- Fingertip of a gripper: holds a soft pad and the touch sensor board behind it.
- Datum: knuckle axis at half height; x outward, forward is −y.
- Carrier tongue: x −19 to −14, 19.5 high, ends at y −28; its body stops at y −9.9, with a 2.1 radius where the tongue's back meets it. An M2 screw at y −23.7 comes through the tongue along +x. At y −15 the tongue's back has a blind hole, 2.8 deep, for a 2.5 dowel pressed into the housing.
- Pad on the inner face, x −19: y −19.8 to −51.2, 14 high at the rear, 21 from y −29.5 forward, sunk 3 deep.
- Sensor board: 21.2 x 19 x 1, y −49.4 to −28.2, back at x −14, with a plug 3 mm high behind it.
- Lead 1.5, leaving rearward, in a strain relief 5 x 5 x 4 at z ±5.8.
- Worst push: 64 N outward at y −48.
- 400 a year; one shape must serve both hands.

The push at the nose tries to lever the housing off the tongue. It tips about the tongue's rear contact at y −12, so the screw sees 64 x 36 / 11.6 = 200 N, or about 100 MPa in an M2. I therefore leave a solid island behind the tongue, with 6 mm of thread and the pressed dowel.

6061, milled and anodised, gives me that thread and walls of 1 to 2 mm. All pockets open toward the pad, so they are cut from one side: the tongue and board pocket 5 mm deep, the pad's seat 3 mm, and the room for plug and lead behind. The outer wall there is 1.4 mm. A rim just over 1 mm thick, rounded on its outside, shields the pad's edge.

The shape is symmetrical about half height, with a way for the lead on both sides of the island, so turning it over makes the other hand. The nose tapers to 3.8 mm for reaching between objects.

The part in build123d (millimetres):

```python
"""Tip housing."""

import math
from typing import NamedTuple
from build123d import *

class Holes(NamedTuple):
    """Like holes: the middles of their mouths, the way they go in, and how they are finished."""
    name: str
    mouths: list
    along: tuple
    d: float
    depth: float
    kind: str = "drill"  # drill, flat (flat floor), ream, tap or bore
    blind: bool = False
    sink: float = 0  # 90 degree countersink or lead-in, across


RIGHT = (1, 0, 0)
PITCH = {2: 0.4, 2.5: 0.45, 3: 0.5}
DRILL_POINT = 140
REAMING_STOCK = 0.2
PRESS = 0.02
DOWEL = 2.5
SEAM = 0.1
LINK_HEIGHT = 23.3
TIP_INNER, TIP_OUTER, TIP_REAR, TIP_SHOULDER, TIP_END, TIP_NOSE, TIP_EDGE = -19, -1, -10, -38.5, -52.5, 3.8, 1
TONGUE_THICK = 5
TONGUE_HEIGHT = 19.5
POCKET_END = -49.6
PAD_HEIGHT = 21
PAD_REAR = -19.8
PAD_SHOULDER = -29.5
PAD_END = -51.2
PAD_SCREW = -23.7
PAD_SEAT = 3
TIP_DOWEL = -15
TIP_FLOOR = 1.4


def eased(face, *corners):
    """The face with its corners nearest to each (x, y, radius) rounded."""
    for x, y, radius in corners:
        face = face.fillet_2d(radius, [face.vertices().sort_by_distance((x, y, 0))[0]])
    return face


def outline(*corners):
    """A polygon through (x, y), or (x, y, radius) where the corner is rounded."""
    face = Face(Wire.make_polygon([c[:2] for c in corners]))
    return eased(face if face.normal_at().Z > 0 else -face, *(c for c in corners if len(c) > 2))


def window(x0, y0, x1, y1, radius):
    return outline((x0, y0, radius), (x1, y0, radius), (x1, y1, radius), (x0, y1, radius))


def turned(*profile):
    """The half section of a round piece, (radius, z), ready to revolve about z."""
    return Plane.XZ * outline(*profile)


def core_of(holes):
    """Diameter and depth of the drilled hole that a tap or reamer follows."""
    if holes.kind == "tap":
        return holes.d - PITCH[holes.d], holes.depth + 2 * PITCH[holes.d]
    if holes.kind == "ream":
        return round(holes.d - REAMING_STOCK, 1), holes.depth + 0.7
    return holes.d, holes.depth


def drill(*groups):
    """Cuts groups of holes out of the part that is being built."""
    for holes in groups:
        r, lead = holes.d / 2, max(holes.sink - holes.d, 0) / 2
        section = [(0, 0), (r + lead, 0), *([(r, lead)] if lead else []), (r, holes.depth), (0, holes.depth)]
        if holes.blind:
            core, depth = core_of(holes)
            pilot = [(core / 2, holes.depth), (core / 2, depth)] if core < holes.d else []
            section[-1:] = [*pilot, (0, depth + core / 2 / math.tan(math.radians(DRILL_POINT / 2)))]
        cutter = Solid.revolve(turned(*section), 360, Axis.Z)
        add([Plane(mouth, z_dir=holes.along) * cutter for mouth in holes.mouths], mode=Mode.SUBTRACT)


TONGUE_BACK, TONGUE_ROOT = TIP_INNER + TONGUE_THICK, 2.1


def pad_plan(play=0.0):
    """The outline of the pad and its backing, in y and z; with play, of their seat in tip and tongue."""
    half, r = PAD_HEIGHT / 2 + play, 1.6 + play
    upper = [(PAD_REAR + play, 7 + play, r), (PAD_SHOULDER + 3.5, 9.4 + play), (PAD_SHOULDER, half, 2), (PAD_END - play, half, r)]
    return outline(*upper, *((y, -z, *rest) for y, z, *rest in reversed(upper)))


TIP_HOLES = [
    Holes("pad screw", [(TONGUE_BACK, PAD_SCREW, 0)], RIGHT, 2, 6, "tap", blind=True),
    Holes("dowel", [(TONGUE_BACK, TIP_DOWEL, 0)], RIGHT, DOWEL - PRESS, 5.5, "ream", blind=True, sink=DOWEL + 0.5),
]


def tip_plan():
    r = TIP_EDGE + 0.2
    return outline((TIP_INNER, TIP_REAR, r), (TIP_INNER, TIP_END, r), (TIP_INNER + TIP_NOSE, TIP_END, 2), (TIP_OUTER, TIP_SHOULDER, 2), (TIP_OUTER, TIP_REAR, r))


half = TONGUE_HEIGHT / 2 + 0.03
with BuildPart() as tip:
    extrude(tip_plan(), LINK_HEIGHT / 2, both=True)
    fillet(tip.edges().group_by(Axis.Z)[0] + tip.edges().group_by(Axis.Z)[-1], TIP_EDGE)
    extrude(Plane.YZ.offset(TIP_INNER) * window(POCKET_END, -half, 0, half, 2.1), TONGUE_THICK, mode=Mode.SUBTRACT)
    extrude(Plane.YZ.offset(TIP_INNER) * pad_plan(SEAM), PAD_SEAT, mode=Mode.SUBTRACT)  # the pad's seat; its rim shields the pad's edge
    with BuildSketch(Plane.YZ.offset(TONGUE_BACK)):  # room for the socket and ways for the lead
        add(window(-42.5, -8.3, 0, 8.3, 2.1))
        add(window(PAD_SCREW - 3.3, -3.3, 5, 3.3, 3), mode=Mode.SUBTRACT)
    extrude(amount=7.3, mode=Mode.SUBTRACT)
    with BuildSketch(Plane.YZ.offset(TONGUE_BACK)):
        add(window(-38.5, -8.3, TIP_REAR - 1.5, 8.3, 2.1))
        add(outline((PAD_SCREW - 3.3, -3.3, 3), (0, -3.3), (0, 3.3), (PAD_SCREW - 3.3, 3.3, 3)), mode=Mode.SUBTRACT)
        fillet([v for v in vertices() if abs(v.X - TIP_REAR + 1.5) < 0.01 and abs(v.Y) < 4], 2.1)
    extrude(amount=TIP_OUTER - TONGUE_BACK - TIP_FLOOR, mode=Mode.SUBTRACT)
    extrude(Plane.YZ.offset(TONGUE_BACK) * window(TIP_REAR - TONGUE_ROOT, -7, 0, 7, 0.1), TONGUE_ROOT, mode=Mode.SUBTRACT)  # clears the tongue's root
    drill(*TIP_HOLES)

result = tip.part
```
